- Last barrier between a robot vacuum's dust and its blower. Air passes upward through it.
- Datum: bin centre line and the filter's ledge, mm; y forward.
- Bin mouth: 126.4 wide, y from −72.2 to 33; front corners of radius 10, rear ones 22. The ledge is about 1.3 wide.
- A partition, 2 thick at its foot and 1.3 at its top, crosses the bin at y −60 to −58, level with the ledge. Behind it clean air sinks again, and at least 95 of width there must stay open.
- A frame above presses the filter down to a height of 2.1. Its grid leaves 15 windows of 21 × 24.
- Suction 450 Pa; fine household dust.
- The owner lifts filter and frame out together and knocks them clean. 50,000 a year.

Felt seals its own edge, so no gasket is needed. At 3 mm thick it is squeezed by 30% between frame and ledge, and dust finds no way round.

It fills the bin's mouth from the front wall to y −61, just past the partition. Two legs run on into the rear corners and stop the filter from sliding back off the front ledge. Between them 100 mm stays open for the clean air. The unequal corner radii mean that it fits only one way round.

The frame's windows leave 15 × 21 × 24 mm, about 75 cm², for the air. The frame lies on the clean side, so suction presses the felt against the grid and not away from it.

The flat outline is cut from sheet on a steel-rule die. The felt is glued to its frame, so both lift out in one piece.

The model, in build123d:

```python
"""Filter."""

from build123d import *

DRAFT = 0.6
BIN_X = 63
BIN_Y = (-72, 32.8)
BIN_R = 10
BIN_REAR_R = 22  # the larger rear corners key the bin in its bay, and the filter and cover in the bin
PARTITION_Y = -58
FILTER_T = 3


def rect(x0, x1, y0, y1, r=0):
    with BuildSketch() as outline:
        with Locations(((x0 + x1) / 2, (y0 + y1) / 2)):
            RectangleRounded(abs(x1 - x0), abs(y1 - y0), r) if r else Rectangle(abs(x1 - x0), abs(y1 - y0))
    return outline.sketch


def rounded(sketch, r, *corners):
    """Rounds the corners nearest to the given points, or all of them."""
    with BuildSketch() as outline:
        add(sketch)
        fillet([outline.vertices().sort_by_distance((*c, 0))[0] for c in corners] or outline.vertices(), r)
    return outline.sketch


def drafted(sketch, z0, z1, draft=DRAFT):
    """Solids that rise or sink from the sketch at z0 to z1, and narrow by the draft."""
    solids = [Solid.extrude(Pos(0, 0, z0) * face, (0, 0, z1 - z0)) for face in sketch.faces()]
    neutral = Plane((0, 0, z0), z_dir=(0, 0, z1 - z0))
    return [s.draft([f for f in s.faces() if abs(f.normal_at().Z) < 0.5], neutral, draft) if draft else s for s in solids]


def pad(sketch, z0, z1, draft=DRAFT):
    add(drafted(sketch, z0, z1, draft))


def bin_outline(more=0):
    box = rect(-BIN_X - more, BIN_X + more, BIN_Y[0] - more, BIN_Y[1] + more)
    box = rounded(box, BIN_R + more, (BIN_X, BIN_Y[1]), (-BIN_X, BIN_Y[1]))
    return rounded(box, BIN_REAR_R + more, (BIN_X, BIN_Y[0]), (-BIN_X, BIN_Y[0]))


def filter_outline():
    """It covers the bin to just behind the partition; two legs keep it there."""
    return bin_outline() - rect(13 - BIN_X, BIN_X - 13, -100, PARTITION_Y - 3)


with BuildPart() as fleece:
    pad(filter_outline(), 0, FILTER_T, 0)

result = fleece.part
```
